The front half of a toy robot's body shell meets the rear half on the vertical plane through the joints; places here are millimetres sideways from the middle / above the floor. On that plane it closes over a 20 mm neck on top, 12 mm shoulder stubs at height 163, and hip shafts at height 105, 9.6 mm thick at 16 to 17.5 out and 9 mm at 2.2 to 3.6 out, loaded with up to 10 N. It also closes over the upright 3.2 mm pin of the rocker that links the two legs, in the middle at heights 111.1 to 112.6 and 122.7 to 124.2. A 3.6 mm lug on each leg, 15 below the hip axis, must stop at 12° of swing, and the head's 5 mm wide nose, at 15.5 radius, at 30° with 15 N from its motor. Ahead of the plane it carries a main board at 21.4 (screws ±20.5/129.5 and ±17/166.5), a sensor holder at 29.7 (±19/138.5) with three 8 mm tubes at 10.5 pitch, and a 13 mm button at height 159. Screws from the rear enter at ±30/175.6 and ±20.4/119.3. Yearly need: 100,000.

Neck, arms and legs are laid into the rear half and shut in by this one, so each bearing is half a bore in the seam, about 0.2 mm over its shaft for the hips and 0.4 mm for the neck. The half bores are open toward the mould's pull, and posts and ribs point along it, so a two-plate tool without slides makes the shell. It is injection moulded ABS, 1.5 mm thick with 1° of draft.

The hip shafts run in two 1.5 mm walls on each side. The lug slots reach 15 × sin 12° + 1.8 = 4.9 mm from the seam, which sets the leg's stop. The neck stops stand 15.5 × sin 30° + 2.5 = 10.25 mm from the middle. They widen from 1 mm at the free edge to about 3 mm at the ceiling, where the 15 N (0.2 N m over a lever of 15.5 × cos 30° = 13.4 mm) bends them most.

Bosses of 4.6 mm carry board and holder at their own depths. The sensor windows are 8.2 mm bores with a bevel, and the button sits in a flared dish.

The model, in build123d:

```python
"""Torso front."""

import math
from bisect import bisect
from functools import cache
from itertools import accumulate
from build123d import *

WALL = 1.5
RIB = 1
THIN = 1.2  # walls of small inner pieces
DRAFT = 1.0  # shells
CORE_DRAFT = 0.6  # ribs, bosses and bores
COVE, ROOT = WALL / 2, 0.4  # inside corners between walls, and at the roots of ribs and bosses
OFF_SEAM = (0.1, 50)  # the depths of a half shell at which its corners are rounded
PLAY = 0.2  # running fit between mouldings
LEG_X = 31.5
HIP_Z = 105
SHOULDER_Z = 163
HIP_SWING, NECK_SWING = 12, 30  # degrees each way
TORSO_TOP, TORSO_BOTTOM, WAIST_Z = 181.5, 84.8, 123
TORSO_ROWS = [(TORSO_BOTTOM, 9, -11, 7, 0.7, 0.7), (86.2, 23, -19.5, 14, 0.74, 0.72), (89.6, 32, -26.5, 20.5, 0.8, 0.76), (96, 36.3, -31.3, 26, 0.82, 0.8),
              (108, 39, -35, 33, 0.82, 0.86), (123, 40.7, -37, 36, 0.8, 0.92), (138, 41.8, -38.8, 36.5, 0.78, 0.95), (154, 41.8, -40, 36.5, 0.77, 0.96),
              (167, 41.1, -38.4, 36.5, 0.78, 0.97), (175, 40, -35.2, 36.3, 0.8, 0.98), (179.6, 38, -31.6, 35.4, 0.82, 0.98), (TORSO_TOP, 33.5, -27, 32.5, 0.82, 0.98)]
PACK_Y, PACK_BEVEL = 42, (174, 30)  # the raised battery box on the back; where its top slopes forward, and how steeply
PACK_LINE = [(9, 108.5, 2.5), (9.6, 113.5), (27, 113.5, 10), (35.4, 124, 14), (36.4, 180.7, 6)]  # left half
PACK_GRIP = (34.6, 33, 141.5, 161.5)  # finger recess in each side: x of its floor, y of its front end, lower and upper edge
CHEST_PANEL = [(-21.3, 185), (-17, 162, 60), (-11.5, 147, 5), (11.5, 147, 5), (17, 162, 60), (21.3, 185)]
ENGRAVING = 0.45
CROTCH_X, CROTCH_WALL, HIP_ROOF_Z = 17.5, WALL, 113
HIP_WINDOW = [(-27.5, 78), (28, 78), (25.5, 99, 8), (13, 116), (-9.5, 116), (-25, 100, 8)]
COLLAR_R, COLLAR_TOP = 14, 185.5
BIG = (2.6, 2.05, 2.9, 5.2, 7.5, 5.2)
SMALL = (2, 1.6, 2.3, 4.1, 6.5, 4.2)
SPIGOT = 0.8  # a boss enters its tube so far, and locates the shells
TORSO_SCREWS = [((30, 175.6), SPIGOT, -20), ((20.4, 119.3), -10.8, -30.5)]  # left side: place, y of the joint, y of the pilot's end
LINK_X = (-6.2, -2.4)
HIP_STUB_D = 9.6
HIP_LUG = (15, 3.6)
HIP_WALL_X, HIP_WALL_LOW, HIP_JOURNAL_D = 2.1, 97, 9
ROCKER_PIVOTS = (112.6, 122.7)
ROCKER_PIN_D = 3.2
ARM_STUB = [(42, 16), (27.4, 12), (23.1, 9)]  # each step ends at x and has this diameter
ARM_RIB_X = 27.6
HUB_COLLAR_D = 16
NECK_STEPS = [(179.5, 20), (185.6, 23), (190, 28)]  # each step begins at z and has this diameter
NECK_GEAR_Z, NECK_NOSE = (175.6, 177.9, 179.1), (15.5, 2.5)  # rim, web and top of the nose; radius and size of the stop nose
BUTTON_Z, BUTTON_D, BUTTON_Y, BUTTON_SEAT = 159, 13, -40.1, -36.5
BUTTON_FLANGE = BUTTON_SEAT + 0.4  # the button floats so far between seat and plunger, so that the switch always springs back
BUTTON_FLAT_Z = BUTTON_Z + 6.8  # a flat on its flange keeps it upright
SENSOR_Z, SENSOR_PITCH, SENSOR_D, SENSOR_SCREW_X = 138.5, 10.5, 8, 19
SENSOR_FACES, SENSOR_BEVEL = (-39, -39.2, -39), 1  # the windows' bevels begin so far behind the tubes' faces
SENSOR_BOARD = (22.5, 6, -28.5)  # half width, half height, y of its front
MAIN_BOARD = (24, 126, 170, -21.4)  # half width, lower and upper edge, y of its front
MAIN_BOARD_SCREWS = [(20.5, 129.5), (17, 166.5)]


def tan(degrees):
    return math.tan(math.radians(degrees))


def spot(pull, across, along, z):
    return Vector(along, across, z) if pull == "x" else Vector(across, along, z)


def both_sides(half):
    """A symmetric outline from its left half."""
    return [*half, *((-p[0], *p[1:]) for p in half[::-1] if p[0])]


def rectangle(u0, u1, v0, v1, r=0):
    return [(u0, v0, r), (u1, v0, r), (u1, v1, r), (u0, v1, r)]


def outline(corners, grow, place):
    """A wire through corners (u, v, radius), moved outward by grow; place turns (u, v) into a point. Arcs shrink until they fit."""
    points, n = [Vector(*c[:2]) for c in corners], len(corners)
    sides = [points[k] - points[k - 1] for k in range(n)]
    hand = math.copysign(1, sum(points[k - 1].cross(points[k]).Z for k in range(n)))
    turns = [math.atan2(sides[k].cross(sides[(k + 1) % n]).Z, sides[k].dot(sides[(k + 1) % n])) for k in range(n)]
    radii = [c[2] if c[2:] else 0 for c in corners]
    room = [0.97 * sides[k].length / (1e-9 + sum(radii[i] * math.tan(abs(turns[i]) / 2) for i in (k - 1, k))) for k in range(n)]
    trios = []
    for k, turn in enumerate(turns):
        a, b = sides[k].normalized(), sides[(k + 1) % n].normalized()
        tip = points[k] + Vector(a.Y + b.Y, -a.X - b.X) * (hand * grow / (1 + a.dot(b)))
        r = radii[k] and max(radii[k] * min(1, room[k], room[(k + 1) % n]) + grow * math.copysign(1, turn * hand), 0.2)
        back = r * math.tan(abs(turn) / 2)
        trios.append([place(p.X, p.Y) for p in (tip - a * back, tip + (b - a).normalized() * r * (1 / math.cos(turn / 2) - 1), tip + b * back)])
    return Wire([e for k in range(n) for e in (Edge.make_line(trios[k - 1][2], trios[k][0]), *([Edge.make_three_point_arc(*trios[k])] if radii[k] else []))])


def prism(corners, pull, start, end, grow=0, draft=CORE_DRAFT, edge=0):
    """An outline drawn from start to end, narrowing by its draft (widening, if that is negative); edge rounds the far face."""
    place = lambda w: (lambda u, v: Vector(u, v, w)) if pull == "z" else (lambda u, v: spot(pull, u, w, v))
    solid = Solid.make_loft([outline(corners, grow, place(start)), outline(corners, grow - abs(end - start) * tan(draft), place(end))], ruled=True)
    far = solid.faces().sort_by({"x": Axis.X, "y": Axis.Y, "z": Axis.Z}[pull])[-1 if end > start else 0]
    return solid.fillet(edge, far.edges()) if edge > 0.3 else solid


def turned(pull, at, steps):
    """A round body on the axis through at, from steps (place on the axis, radius)."""
    point = lambda w, r: Vector(at[0] + r * 0.6, at[1] + r * 0.8, w) if pull == "z" else spot(pull, at[0] + r * 0.6, w, at[1] + r * 0.8)
    rim = [point(steps[0][0], 0), *(point(*s) for s in steps), point(steps[-1][0], 0)]
    return Solid.revolve(Face(Wire.make_polygon(rim)), 360, Axis(point(0, 0), point(1, 0) - point(0, 0)))


def post(pull, at, start, end, d, draft=CORE_DRAFT):
    """A boss or a core pin, d across at start and growing by its draft toward end."""
    return turned(pull, at, [(start, d / 2), (end, d / 2 + abs(end - start) * tan(draft))])


def block(x, y, z):
    return Solid.make_box(abs(x[1] - x[0]), abs(y[1] - y[0]), abs(z[1] - z[0]), Plane((min(x), min(y), min(z))))


def creases(shape, way, x=(0, 300), y=(-300, 300), z=(0, 300)):
    """The sharp outside (way 1) or inside (way -1) edges whose middles lie within these bounds; x counts to both sides."""
    sides = {}
    for face in shape.faces():
        for edge in face.edges():
            middle = edge @ 0.5
            if all(low <= v <= high for v, (low, high) in zip((abs(middle.X), middle.Y, middle.Z), (x, y, z))):
                sides.setdefault(edge, []).append(face.normal_at(middle))
    return [edge for edge, normals in sides.items() if way * normals[0].cross(normals[-1]).dot(edge % 0.5) > math.sin(math.radians(25))]


def ridges(room, **bounds):
    """The sharp edges of a room, which are the inside corners of the piece round it."""
    return creases(room.part, 1, **bounds)


def seam_at(seam, z):
    return seam[0] + (z - seam[1]) * seam[2]


def beside(pull, side, seam=(0, 0, 0)):
    """All that lies on one side of a seam."""
    wire = Wire.make_polygon([spot(pull, u, seam_at(seam, z), z) for u, z in ((-150, -50), (150, -50), (150, 320), (-150, 320))])
    return Solid.extrude(Face(wire), spot(pull, 0, 200 * side, 0))


def eased(rows, count):
    """Rows at even steps along curves that pass through the given ones and never overshoot them."""
    steps = [math.hypot(b[0] - a[0], max(abs(v - u) for u, v in zip(a[1:5], b[1:5]))) for a, b in zip(rows, rows[1:])]
    rates = [[(v - u) / h for u, v in zip(a, b)] for a, b, h in zip(rows, rows[1:], steps)]
    slopes = [rates[0], *([2 * p * q / (p + q) if p * q > 0 else 0 for p, q in zip(a, b)] for a, b in zip(rates, rates[1:])), rates[-1]]
    run, out = [0, *accumulate(steps)], []
    for i in range(count):
        k = min(bisect(run, s := run[-1] * i / (count - 1)), len(steps)) - 1
        t, h = (s - run[k]) / steps[k], steps[k]
        out.append([(1 + 2 * t) * (1 - t) ** 2 * a + t * (1 - t) ** 2 * h * p + t * t * (3 - 2 * t) * b + t * t * (t - 1) * h * q
                    for a, b, p, q in zip(rows[k], rows[k + 1], slopes[k], slopes[k + 1])])
    return out


def inset(rows, wall, side, count):
    """The rows of the face that lies one wall inside (outside, if wall is negative)."""
    fine, even, way = eased(rows, 600) + eased(rows, count), eased(rows, count), math.copysign(1, wall)
    low, high = rows[0][0], rows[-1][0]
    for row in even if wall else ():
        row[0] += wall * (low + high - 2 * row[0]) / (high - low)
        near = [(f, math.sqrt(max(wall ** 2 - (f[0] - row[0]) ** 2, 0))) for f in fine if abs(f[0] - row[0]) <= abs(wall) + 1e-6]
        for i, out in ((1, -way), (3, way), (4, side * way)):
            row[i] = out * min(out * f[i] - reach for f, reach in near)
    return even


def hull(rows, wall=0, pull="x", side=1, seam=(0, 0, 0), edge=0, count=20):
    """One half of a sculpted body, standing on its seam with draft all round; with wall, the room inside it.
    Its sections are two flowing quarters (fullness 0.55 is an ellipse, 1 nearly square), or a crowned box with that edge radius.
    With count 0 the rows are joined by straight lines."""
    if count:
        rows = inset(rows, wall, side, count)
    else:
        rows = [(r[0] + way * wall, r[1] + wall, r[2], r[3] - wall, r[4] - side * wall, *r[5:]) for r, way in zip(rows, (1, 1, -1, -1))]
    wires, low, high = [], rows[0][0], rows[-1][0]
    for z, u0, crest, u1, top, *full in rows:
        base, tilt = seam_at(seam, z), tan(DRAFT) * (low + high - 2 * z) / (high - low)
        h, lean = abs(top - base), tan(DRAFT * 1.3)
        curve = lambda *poles: Edge.make_bezier(*(spot(pull, u, base + side * w, z + tilt * w) for u, w in poles))
        if edge:
            r = min(max(edge - wall, 0.6), (u1 - u0) / 4)
            drop = (u1 - u0 - 2 * r) * 0.03
            a, b, c = u0 + lean * (h - drop), u1 - lean * (h - drop), h - drop
            edges = [curve((u0, 0), (a - lean * r, c - r)), curve((a - lean * r, c - r), (a, c - 0.12 * r), (a + r, c)),
                     curve((a + r, c), ((a + b) / 2, h + drop), (b - r, c)),
                     curve((b - r, c), (b, c - 0.12 * r), (b + lean * r, c - r)), curve((b + lean * r, c - r), (u1, 0))]
        else:
            edges = [curve((u0, 0), (u0 + lean * h * full[0], h * full[0]), (crest + (u0 - crest) * full[0] * 0.98, h), (crest, h)),
                     curve((crest, h), (crest + (u1 - crest) * full[1] * 0.98, h), (u1 - lean * h * full[1], h * full[1]), (u1, 0))]
        wires.append(Wire([*edges, Edge.make_line(spot(pull, u1, base, z), spot(pull, u0, base, z))]))
    on_seam = lambda f: abs(f.center().dot(spot(pull, 0, 1, 0)) - seam_at(seam, f.center().Z)) < 1e-3
    faces = Solid.make_loft(wires, ruled=not count).faces()
    return Solid(Shell([Face(f.outer_wire()) if on_seam(f) else f for f in faces]))


def flipped(shape):
    return shape.mirror(Plane.YZ)


def paired(shapes):
    return [copy for shape in shapes for copy in (shape, flipped(shape))]


def mirrored(points):
    return [(side * p[0], *p[1:]) for p in points for side in (1, -1)]


def pilot(pull, at, start, end, size):
    """The hole that a tapping screw cuts its thread in, with a lead-in."""
    way = math.copysign(1, end - start)
    return turned(pull, at, [(start - way * 0.1, size[0] / 2 + 0.1), (start + way * 0.4, size[1] / 2 + 0.04), (end, size[1] / 2 + 0.04 - abs(end - start) * tan(CORE_DRAFT))])


def rib(pull, a, b, start, end, thick=RIB):
    """A rib between two points, thinnest at start."""
    side = Vector(b[1] - a[1], a[0] - b[0]).normalized() * thick / 2
    return prism([(p[0] + s * side.X, p[1] + s * side.Y) for p, s in ((a, 1), (b, 1), (b, -1), (a, -1))], pull, start, end, draft=-CORE_DRAFT)


def trunk(table, side, wall, seam=(0, 0, 0), count=26):
    """The front (side -1) or rear (side 1) half of the torso or the helmet."""
    return hull([(z, -half, 0, half, back if side > 0 else front, *[full[side > 0]] * 2) for z, half, front, back, *full in table], wall, "y", side, seam, count=count)


@cache
def torso_hull(side, wall=0):
    return trunk(TORSO_ROWS, side, wall, count=34)


@cache
def torso_skin(side, wall=0):
    with BuildPart() as skin:
        add(torso_hull(side, wall))
        if not wall:
            waist = prism(rectangle(-50, 50, WAIST_Z - 0.4, WAIST_Z + 0.4), "y", -side, side * 45, draft=-CORE_DRAFT)
            marks = [waist, prism(CHEST_PANEL, "y", -29.5, -45, draft=-DRAFT)] if side < 0 else [waist]
            add([m - torso_hull(side, ENGRAVING).moved(Pos(0, -side * 0.01, 0)) for m in marks], mode=Mode.SUBTRACT)
        if side > 0:
            bevel = Pos(0, PACK_Y, PACK_BEVEL[0]) * Rot(PACK_BEVEL[1], 0, 0) * block((-50, 50), (-wall, 10), (-5, 15))
            add(prism(both_sides(PACK_LINE), "y", 20, PACK_Y - wall, -wall, DRAFT, edge=2 - wall) - bevel)
            x, y, low, high = PACK_GRIP
            add(paired([prism(rectangle(x, 50, low, high), "y", y - wall, 50, wall, -DRAFT)]), mode=Mode.SUBTRACT)
    return skin.part


LUG_SLOT = HIP_LUG[1] / 2 + HIP_LUG[0] * math.sin(math.radians(HIP_SWING))
NECK_STOP_X = NECK_NOSE[0] * math.sin(math.radians(NECK_SWING)) + NECK_NOSE[1]


def hip_windows(side):
    bay = [(CROTCH_X, 60), (70, 60), (70, HIP_ROOF_Z), (CROTCH_X + 2, HIP_ROOF_Z), (CROTCH_X, HIP_ROOF_Z - 2)]  # it spares the cove between wall and roof
    return paired([prism(HIP_WINDOW, "x", 10, 60, draft=0) & prism(bay, "y", 0, side * 45)])


def torso_bearings(side):
    """Half bores in the seam, for neck, shoulders, hips and rocker, and the slots for the hip lugs and the leg wires."""
    shoulder = post("x", (0, SHOULDER_Z), 26, 55, ARM_STUB[1][1] + 0.3, 0.4)
    lug_z = HIP_Z - HIP_LUG[0]
    slots = [prism(rectangle(13, CROTCH_X + 1, lug_z - HIP_LUG[1] / 2 - 0.3, lug_z + HIP_LUG[1] / 2 + 0.5), "y", -side, side * LUG_SLOT)]
    slots += [prism(rectangle(LEG_X + LINK_X[0] + 0.4, LEG_X + LINK_X[1] - 0.4, HIP_ROOF_Z - 1, HIP_ROOF_Z + 3), "y", -1, 8)] * (side > 0)
    return [post("z", (0, 0), 177, 200, NECK_STEPS[0][1] + 2 * PLAY, 0), post("z", (0, 0), ROCKER_PIVOTS[0] - 2.2, ROCKER_PIVOTS[1] + 2, ROCKER_PIN_D + PLAY, 0),
            *paired([shoulder, post("x", (0, HIP_Z), 13, CROTCH_X + 1, HIP_STUB_D + PLAY + 0.02, 0), post("x", (0, HIP_Z), 1.8, 5, HIP_JOURNAL_D + PLAY, 0), *slots])]


def torso_ribs(side):
    """Crotch walls with the roofs over the hips, the inner bearings of hips and shoulders, and the rocker's two shelves."""
    x, z, far = CROTCH_X, HIP_ROOF_Z, side * 45
    crotch = [(x - CROTCH_WALL, 70), (x, 70), (x, z), (50, z), (50, z + THIN), (x - CROTCH_WALL, z + THIN)]
    low = SHOULDER_Z - HUB_COLLAR_D / 2
    shelf = [(50, low), (50, low + RIB), (ARM_RIB_X + RIB, low + RIB)] if side < 0 else [(ARM_RIB_X + RIB, low)]  # props the bearing against the side wall
    shoulder = [(ARM_RIB_X, 190), (ARM_RIB_X, low), *shelf, (ARM_RIB_X + RIB, 190)]
    (lower, upper), outer = ROCKER_PIVOTS, HIP_WALL_X + WALL
    arch = both_sides([(HIP_WALL_X, lower - WALL), (HIP_WALL_X, HIP_WALL_LOW), (outer, HIP_WALL_LOW), (outer, lower)])
    return [*paired([prism(line, "y", 0, far, draft=-CORE_DRAFT) for line in (crotch, shoulder)]),
            *(prism(line, "y", 0, far, draft=-0.5) for line in (arch, rectangle(-outer, outer, upper, upper + WALL)))]


def collar(side):
    return turned("z", (0, 0), [(TORSO_TOP - 1.2, COLLAR_R), (COLLAR_TOP - 0.6, COLLAR_R), (COLLAR_TOP, COLLAR_R - 0.6)]) & beside("y", side)


button, board_y, bearing, deep = (0, BUTTON_Z), MAIN_BOARD[3], ARM_RIB_X + RIB / 2, [-y for y in OFF_SEAM[::-1]]
holder = [(x, SENSOR_Z) for x in (SENSOR_SCREW_X, -SENSOR_SCREW_X)]
with BuildPart() as room:
    add(torso_skin(-1, WALL))
    add(torso_ribs(-1), mode=Mode.SUBTRACT)
    for at, joint, _ in TORSO_SCREWS:
        add(paired([post("y", at, joint, -45, BIG[5])]), mode=Mode.SUBTRACT)
    add(paired([rib("y", TORSO_SCREWS[0][0], (TORSO_SCREWS[0][0][0], 190), -1.5, -45, 2.4)]), mode=Mode.SUBTRACT)
    fillet(ridges(room, x=(0, bearing), y=deep) + ridges(room, x=(bearing, 50), y=deep, z=(0, 174)), COVE)
    add([post("y", at, board_y, -45, SMALL[5] + 0.4) for at in mirrored(MAIN_BOARD_SCREWS)], mode=Mode.SUBTRACT)
    add([post("y", at, SENSOR_BOARD[2] - THIN, -45, SMALL[5] + 0.4) for at in holder], mode=Mode.SUBTRACT)
    stop = [(NECK_STOP_X, TORSO_TOP), (NECK_STOP_X, NECK_GEAR_Z[0]), (NECK_STOP_X + RIB, NECK_GEAR_Z[0]), (NECK_STOP_X + 3.6, TORSO_TOP)]
    add(paired([prism(stop, "y", -12, -45, draft=-CORE_DRAFT)]), mode=Mode.SUBTRACT)  # stops of the neck
    fillet(ridges(room, x=(0, MAIN_BOARD[0]), y=deep), ROOT)
    add(post("y", button, BUTTON_SEAT, -45, BUTTON_D + 4), mode=Mode.SUBTRACT)
    add(prism(rectangle(-4, 4, BUTTON_FLAT_Z + 0.35, BUTTON_FLAT_Z + 0.35 + THIN), "y", BUTTON_FLANGE + THIN + 0.5, -45, draft=-CORE_DRAFT), mode=Mode.SUBTRACT)
with BuildPart() as shell:
    add(torso_skin(-1))
    add(collar(-1))
    add(room.part, mode=Mode.SUBTRACT)
    add(paired([post("y", *TORSO_SCREWS[0][:2], -1, BIG[5] - 0.05, 0)]))
    add(hip_windows(-1), mode=Mode.SUBTRACT)
    add(torso_bearings(-1), mode=Mode.SUBTRACT)
    for at, joint, end in TORSO_SCREWS:
        add(paired([pilot("y", at, joint, end, BIG)]), mode=Mode.SUBTRACT)
    add([pilot("y", at, board_y, -33.5, SMALL) for at in mirrored(MAIN_BOARD_SCREWS)], mode=Mode.SUBTRACT)
    add([pilot("y", at, SENSOR_BOARD[2] - THIN, -36, SMALL) for at in holder], mode=Mode.SUBTRACT)
    add(turned("y", button, [(BUTTON_SEAT + 1, BUTTON_D / 2 + 0.28), (BUTTON_SEAT - 1.3, BUTTON_D / 2 + 0.32), (BUTTON_Y - 0.5, BUTTON_D / 2 + 2.5)]), mode=Mode.SUBTRACT)  # the button's dish
    r = SENSOR_D / 2 + 0.1
    add([turned("y", (k * SENSOR_PITCH, SENSOR_Z), [(-33, r), (face + SENSOR_BEVEL, r), (face - 0.5, r + 1.1)]) for k, face in zip((-1, 0, 1), SENSOR_FACES)], mode=Mode.SUBTRACT)

result = shell.part
```
